A strip of body cover closes the gap between a robot's upper door and its top, and frames a camera's window. Datum: robot's axis and floor, y backwards, mm.

- Outer face flush with the side covers, which begin at x ±156.5: y −182 in the middle, −174 at x ±156. The door stands 2 proud of it, the top cover's edge 1.6.
- Top cover's edge above: z 905 in the middle, 907 at the ends.
- Door's upper edge below, needing a 2.5 gap: (0, 889), (±10, 889), (±59, 878), (±72, 897), (±178, 875).
- Window pane, 2 thick, back face at y −177: lower corners (±9, 893.5) and (±57, 883), upper ends (±69, 904.5).
- Camera behind it: case 60 wide and 17 high, its face at y −174.2; three 6 mm lenses at x −20, 0, 20, z 899, reaching to y −175.7.
- Steel frame behind, 2 thick, front face y −166, with holes for 2.9 mm tapping screws, 9.5 long, from behind at (±135, 895).

No screw may show. It carries no load. 600 a year.

The strip is curved, has a stepped pocket and needs screw bosses on its back only. That is a moulding: ABS, 3 mm thick, painted to match the covers beside it.

The door's edge shapes it. Each wing is over 20 mm high at its outer end but narrows to about 6 mm near x ±75, where the door rises highest. Under the window only a 2 mm rim remains between pane and door gap.

The pocket for the pane has a flat floor at y −177, 2.5 mm thick, and is open at the top, where the top cover closes it. Its sides widen by 0.03 mm per millimetre toward the front, so it leaves the mould. A slot of 56 x 8 mm in the floor lets the lenses reach in, and the rest of the floor carries the pane.

Two bosses at x ±135 stand on the steel frame and take the tapping screws from behind. They are placed in the wings, where there is height for them. The screws reach 7.5 mm past the frame's front face, and may come 0.8 mm over their nominal length. Pilot holes that ended at the wall would be only 7.1 mm deep, and the screws could bottom before they clamp. So the holes run on into the wall, to a depth of 8.4 mm, which leaves 1.7 mm of wall in front of them.

The model, in build123d:

```python
"""Brow."""

import functools
import math
from build123d import *

WALL = 3
FOOT_Z, FLARE_Z, BODY_Z = 315, 326, 330
BELT_Z, BELT_H, BELT_DEEP = 642.5, 32, 7
BELT_LOW, BELT_HIGH = BELT_Z - BELT_H / 2, BELT_Z + BELT_H / 2
BODY_TOP = 1020
STATIONS = [(BODY_Z, 251, 251, 251, 251), (BELT_LOW, 207, 185, 50, 255), (BELT_HIGH, 207, 185, 50, 255), (950, 223, 181, 52, 247)]
FACE_ARC, CORNER_ARC = 6, 86  # where the face's arc meets the corner's, and the corner's the side's
SEAM_X = 156
EAVE_Y = 62
EAVE_Z = 985
EAVE_SLOPE = 0.33
DOOR_X = 178
DOOR_GAP = 2.5
DOOR_FOOT = [(90, 336, 150), (DOOR_X, 346, 12)]
DOOR_HEAD = [(DOOR_X, 875, 12), (72, 897, 6), (59, 878, 8), (10, 889, 30)]
VISOR = [(9, 893.5, 30), (57, 883, 5), (69, 904.5, 0)]
VISOR_Y = -177
BROW_SCREWS = [(-135, 895), (135, 895)]
BROW_PILOT = 8.4  # depth of the pilot holes: the screws reach 7.5, and may come 0.8 longer
PORTAL_Y = -166
CAMERA_ZS = (650, 899)
PILOT = {2.2: 1.7, 2.9: 2.3, 3.5: 2.8}
DRAFT, PIN_DRAFT = 1, 0.6
UP = (0, 0, 1)
FRONT = (0, -1, 0)
BACK = (0, 1, 0)


def across(y):
    """The plane at y, seen from the front: its coordinates are x and z."""
    return Plane.XZ.offset(-y)


def bearing_of(angle, radius):
    """The point of the plan that lies so many degrees round from the front."""
    return radius * math.sin(math.radians(angle)), -radius * math.cos(math.radians(angle))


def both_sides(half):
    return [*half, *[(-p[0], *p[1:]) for p in half[::-1]]]


def outline(points, grow=0):
    """A face with the corners (u, v, radius), grown all round if asked."""
    corners = [Vector(p[0], p[1]) for p in points]
    with BuildSketch() as sketch:
        Polygon(*corners, align=None)
        for corner, p in zip(corners, points):
            if len(p) > 2 and p[2]:
                fillet(sketch.vertices().sort_by_distance(corner)[0], p[2])
        if grow:
            offset(amount=grow, kind=Kind.INTERSECTION)
    return sketch.face()


def prism(face, plane, length):
    return Solid.extrude(plane * face, plane.z_dir * length)


def block(x0, x1, y0, y1, z0, z1):
    return Solid.make_box(abs(x1 - x0), abs(y1 - y0), abs(z1 - z0), Plane((min(x0, x1), min(y0, y1), min(z0, z1))))


def drafted(at, way, d, length, draft=DRAFT):
    """A round core or boss that is d across at its tip and widens along way."""
    return Solid.make_cone(d / 2, d / 2 + length * math.tan(math.radians(draft)), length, Plane(at, z_dir=way))


def boss(at, way, screw, length):
    return drafted(at, way, 2 * screw + 0.3, length)


def pilot(at, way, screw, depth):
    return drafted(at, way, PILOT[screw] + 0.1, depth, -PIN_DRAFT)


def station(z):
    z = max(z, BODY_Z)
    a, b = next(((a, b) for a, b in zip(STATIONS, STATIONS[1:]) if z <= b[0]), STATIONS[-2:])
    return [p + (q - p) * (z - a[0]) / (b[0] - a[0]) for p, q in zip(a[1:], b[1:])]


def front_point(z, inset, angle):
    """The front half of a section is three tangent arcs a side: the point whose normal lies at angle from the front."""
    half, reach, corner, _ = station(z)
    (sa, ca), (sb, cb) = [(math.sin(math.radians(t)), math.cos(math.radians(t))) for t in (FACE_ARC, CORNER_ARC)]
    u, v, both = half - corner * (sb - sa), reach - corner * (ca - cb), sa * cb - (1 - sb) * (1 - ca)
    arcs = [(0, FACE_ARC, (u * cb - v * (1 - sb)) / both), (FACE_ARC, CORNER_ARC, corner), (CORNER_ARC, 90, (v * sa - u * (1 - ca)) / both)]
    point = Vector(0, inset - reach, z)
    for start, end, radius in arcs:
        if abs(angle) > start:
            point += Vector(bearing_of(min(abs(angle), end), radius - inset)) - Vector(bearing_of(start, radius - inset))
    return Vector(math.copysign(point.X, angle), point.Y, z)


def rear_point(z, inset, angle):
    half, _, _, reach = station(z)
    return Vector((half - inset) * math.cos(math.radians(angle)), (reach - inset) * math.sin(math.radians(angle)), z)


def girth(z, inset):
    turns = (-90, -CORNER_ARC, -FACE_ARC, FACE_ARC, CORNER_ARC, 90)
    front = [Edge.make_three_point_arc(*[front_point(z, inset, t) for t in (a, (a + b) / 2, b)]) for a, b in zip(turns, turns[1:])]
    return Wire([*front, Edge.make_spline([rear_point(z, inset, 15 * k) for k in range(13)], [BACK, FRONT], parameters=list(range(13)))])


@functools.cache
def skin(inset, belt=False):
    """The body's solid, so far inside its outer face: flared foot, waist and, if asked, the belt's channel."""
    channel = [(BELT_LOW + 2.5, BELT_DEEP), (BELT_HIGH - 2.5, BELT_DEEP)] * belt
    line = [Vector(p) for p in [(FOOT_Z - 4, -14), (FLARE_Z, -6.5), (BODY_Z, 0), (BELT_LOW, 0), *channel, (BELT_HIGH, 0), (BODY_TOP, 0)]]
    normals = [Vector(UP).cross((b - a).normalized()) for a, b in zip(line, line[1:])]
    line = [p + (m + n) * (inset / (1 + m.dot(n))) for p, m, n in zip(line, normals[:1] + normals, normals + normals[-1:])]
    return Solid.make_loft([girth(p.X, p.Y) for p in line], True)


def eave(y):
    return EAVE_Z - EAVE_SLOPE * max(EAVE_Y - y, 0)


def under_eave(bottom=FOOT_Z):
    return prism(outline([(-290, bottom), (290, bottom), (290, EAVE_Z), (EAVE_Y, EAVE_Z), (-290, eave(-290))]), Plane.YZ.offset(-290), 580)


def doorway(grow=0):
    return prism(outline(both_sides(DOOR_FOOT + DOOR_HEAD), DOOR_GAP + grow), across(-120), 170)


def visor_recess(grow, y, length):
    corners = both_sides([*VISOR, (VISOR[-1][0] + 4, VISOR[-1][1] + 7, 0)])
    return Solid.make_loft([(across(y - d) * outline(corners, grow + 0.03 * d)).outer_wire() for d in (0, length)], True)


with BuildPart() as brow:
    add((skin(0) - skin(WALL)) & block(-SEAM_X, SEAM_X, -200, -160, 870, 920))
    add(visor_recess(1.4, VISOR_Y + 2.5, 20) & skin(1))
    add([boss((x, PORTAL_Y, z), FRONT, 2.9, 20) & skin(1) for x, z in BROW_SCREWS])
    add([pilot((x, PORTAL_Y, z), FRONT, 2.9, BROW_PILOT) for x, z in BROW_SCREWS], mode=Mode.SUBTRACT)  # they run on into the wall
    add(under_eave(), mode=Mode.INTERSECT)
    add([doorway(), visor_recess(0, VISOR_Y, 20)], mode=Mode.SUBTRACT)
    with BuildSketch(across(-170)):  # the camera's lenses reach into this window
        with Locations((0, CAMERA_ZS[1])):
            RectangleRounded(56, 8, 2)
    extrude(amount=10, mode=Mode.SUBTRACT)

result = brow.part
```
